In a robot's joint, wires pass through the middle of a motor shaft that turns at up to 3200 rpm. Design the tube that keeps them off it. The tube turns slowly with the joint's output. z = 0 is its foot.

- **Foot:** it is held in a steel flange, in a bore of Ø18, from z = 0 to 20.
- **Motor shaft:** its bore is Ø19. A rubber lip seal for Ø18, fixed in the shaft, runs on the tube from z = 65 to 68 and keeps grease in.
- **Far end:** an encoder ring screws on with an M17 × 0.5 thread, against a shim at z = 174.5. Behind the thread its hub has a Ø16 bore up to about z = 184, and runs in a ball bearing that is fixed to the joint's housing. This ring measures the joint's angle, so it must run true.
- **Wires:** the largest plug to pass is 11 × 6.5 mm.

Apart from the ring's weight, the seal's drag and a small side force from the bearing there is no load. Two to an arm: 1200 a year.

The plug sets the bore: its diagonal is √(11² + 6.5²) = 12.8 mm, so 14 mm lets it through. Outside, the shaft's Ø19 bore allows Ø18 with half a millimetre of air all round. That leaves a 2 mm wall.

The seal's lip runs at π × 0.018 × 53 = 3 m/s on one narrow track. Soft steel or aluminium would wear a groove there, so I use C45, hardened under the seal and ground. Drawn tube of 20 × 3 gives the long bore for nothing. Tube of 18 × 2 would leave nothing to grind at Ø18.03, so the outside is turned over its whole length.

The foot is Ø18.03, a press fit of 0.03 over 20 mm, and needs no screws. The tube stays at that size up to z = 174.5, where its shoulder takes the encoder ring's shim. After the M17 thread comes a pilot of Ø15.99. It centres the ring, because a thread alone wouldn't make it run true. The wall there is still 1 mm. Both ends of the bore are chamfered to spare the wires.

The tube enters the seal far end first. Bare, it would drag the lip over the thread and a square step of 0.5 mm, which can cut it and let grease out. A chamfer on the step would take the shim's seat and still leave the thread bare. So the tube goes in under a smooth, greased steel sleeve. This is Ø17.1 inside and covers the thread up to the shoulder, is Ø18.3 outside to pass the shaft's Ø19, and tapers to Ø16 beyond the tube's end. The lip's drag holds it against the shoulder. It is pulled off once the thread is through the shaft, and used for the next tube.

The part in FreeCAD (millimetres):

```python
"""Shoulder cable tube."""

import FreeCAD as App
import Part
from FreeCAD import Vector

CLOSE_FIT = 0.01  # play of the pilot that centres the encoder ring, H6/h5
LEAD = 0.5  # lead-in chamfer
TUBE_D, TUBE_BORE, TUBE_THREAD, TUBE_END_D, TUBE_Z = 18, 14, 17, 16, 2
TUBE_THREAD_END, TUBE_END = 6.3, 10.3  # behind the brake
TIGHT = 0.03  # interference of the cable tube in its flange
NOSE_L = 16
NOSE_OUT = 6
SPIGOT_L = 2.5
BEARING_LIP, WINDING_GAP = 2, 1
OUTPUT_RING_SEAT = 1

flange_t = 14
m = 8  # thread of the link, mount and reducer screws
gear_l = 68
nest = 9  # how far the front bearing's boss reaches into the wave generator
stator_l = 55
brake_l = 25

sleeve_z = flange_t + gear_l
# In the motor sleeve, from the reducer's back face:
nose_z = -NOSE_OUT - nest
stator_z = nose_z + NOSE_L + BEARING_LIP + WINDING_GAP
sleeve_l = stator_z + stator_l + WINDING_GAP + SPIGOT_L

plate_z = sleeve_z + sleeve_l
plate_t = min(m, 6)
brake_z = plate_z + plate_t
brake_end = brake_z + brake_l
tube_l = brake_end + TUBE_END - TUBE_Z


def tube_stations():
    """Along the cable tube: where the encoder ring's thread begins and ends."""
    return brake_end + OUTPUT_RING_SEAT - TUBE_Z, brake_end + TUBE_THREAD_END + LEAD - TUBE_Z


def cable_tube_profile():
    """The shoulder stays square for the shim. A fitting sleeve takes the seal's lip over the thread and the shoulder."""
    (seat, end), d, pilot = tube_stations(), TUBE_D + TIGHT, TUBE_END_D - CLOSE_FIT
    outside = [(d / 2 - 0.3, 0), (d / 2, 0.3), (d / 2, seat),
               (TUBE_THREAD / 2, seat), (TUBE_THREAD / 2, end - LEAD),
               (pilot / 2, end), (pilot / 2, tube_l - 0.3), (pilot / 2 - 0.3, tube_l)]
    inside = [(TUBE_BORE / 2 + LEAD, 0), (TUBE_BORE / 2, LEAD),
              (TUBE_BORE / 2, tube_l - 0.4), (TUBE_BORE / 2 + 0.4, tube_l)]
    return outside, inside


def turn(profile):
    outside, inside = profile
    points = [Vector(r, 0, z) for r, z in outside + inside[::-1]]
    face = Part.Face(Part.makePolygon(points + points[:1]))
    return face.revolve(Vector(0, 0, 0), Vector(0, 0, 1), 360)


tube = turn(cable_tube_profile())

result = tube
Part.show(result)
```
